The pesticide tank of a spraying drone is HDPE with a 2.5 mm wall, and it needs a threaded mouth that stays tight through many refills a day. The mouth goes on a flat 58 mm seat with a 50 mm hole in it. It takes a bought M60 x 3 cap, 12.5 mm deep inside, whose gasket is squeezed to 2 mm on the rim. A basket strainer, 42 mm across with a 47.5 mm rim, hangs in the opening and lifts out for cleaning. With only 300 needed a year, a mould of its own would not pay.

A ring of the tank's own HDPE can be spin-welded to it, which gives a tight joint without a gasket or screws. Turning it from solid needs no mould and cuts a cleaner M60 x 3 thread than a rotomoulded wall would have.

The neck stands 12 mm high. The cap's skirt reaches 10.5 mm down from the rim, so it stops 1.5 mm short of the tank and the gasket does the sealing. A spigot of 49.8 mm, as long as the wall is thick, centres the neck in the hole while it spins. The weld is the 4 mm wide ring round it.

The 44 mm bore passes the 42 mm basket and holds its 47.5 mm rim. A chamfer at the top starts the cap's thread.

The model, in CadQuery:

```python
"""Filler neck."""

import cadquery as cq

LEAD_IN = 0.5
TANK_T = 2.5
NECK_HOLE, NECK_BORE = 50, 44
NECK_THREAD = 60
NECK_STEP = 17
NECK_TOP = 5


def weld_fitting(thread, length, hole, bore):
    """A threaded stub that is spin-welded to the tank at z = 0; its spigot sits in the wall's hole."""
    return (
        cq.Workplane("XY")
        .circle(thread / 2)
        .extrude(length)
        .faces(">Z")
        .edges()
        .chamfer(2 * LEAD_IN)
        .faces("<Z")
        .workplane()
        .circle(hole / 2 - 0.1)
        .extrude(TANK_T)
        .faces("<Z")
        .workplane()
        .hole(bore)
    )


NECK = (NECK_THREAD, NECK_STEP - NECK_TOP, NECK_HOLE, NECK_BORE)

result = weld_fitting(*NECK)
```
